A tyre changer's tool turns on a 20 mm shaft between two 7.94 mm mild steel cheeks. One cheek needs a housing for the shaft's bush. Lengths are from the cheek's outer face, on the shaft's axis.

- The cheek has a 31.2 mm hole.
- The bush has a 25 mm seat 13 mm long and a flange 30 mm across. It goes in from the inside, and its flange must bear 6.44 mm inward of the datum.
- Load: 3 kN radial and 1 kN along the shaft, through the flange.
- The seat must line up with that of the opposite cheek after the whole frame is welded.
- Outside, a shelf lies 19 mm below the axis, and a gear begins 33.6 mm out.
- Yearly need: 300.

The cheek alone is too thin for a 13 mm bush, so a turned ring adds length. S235 welds readily to the cheek, and the load is light for it: 3,000 / (25 × 13) = 9 MPa in the seat.

A 31 mm spigot, 6.44 mm long, centres the ring in the cheek's hole, and its end face is the seat for the bush's flange. Outside, a 34 mm collar 12 mm long rests against the cheek and takes the weld; its 17 mm radius clears the shelf by 2 mm. A 3 mm fillet would reach a 20 mm radius and foul the shelf, so the bead leaves out the collar's lowest 60°, 30° to each side; the other 89 mm, with a 2.1 mm throat, carry the load at about 17 MPa. The bore is 25 mm right through, 18.4 mm long.

The ring is turned with stock left in the bore. The seat is drilled and reamed after welding, in one pass with the opposite one, so weld distortion does not reach the bearings. Half-millimetre chamfers lead the spigot into the cheek and the bush into its seat.

The part in OpenSCAD (millimetres):

```openscad
// Left boss.

$fn = 96;

PLATE = 7.94;
LEAD = 0.5;
CHEEK_IN = 76;
CHEEK_OUT = CHEEK_IN + PLATE;
BUSH_D = 25;
SEAT_X = 77.5;
SPIGOT_D = 31;
SPIGOT_L = CHEEK_OUT - SEAT_X;
BOSS_D = 34;
BOSS_L = 12;

rotate_extrude()
    polygon([
        [BUSH_D / 2 + LEAD, -SPIGOT_L],
        [SPIGOT_D / 2 - LEAD, -SPIGOT_L],
        [SPIGOT_D / 2, -SPIGOT_L + LEAD],
        [SPIGOT_D / 2, 0],
        [BOSS_D / 2, 0],
        [BOSS_D / 2, BOSS_L - LEAD],
        [BOSS_D / 2 - LEAD, BOSS_L],
        [BUSH_D / 2, BOSS_L],
        [BUSH_D / 2, -SPIGOT_L + LEAD],
    ]);
```
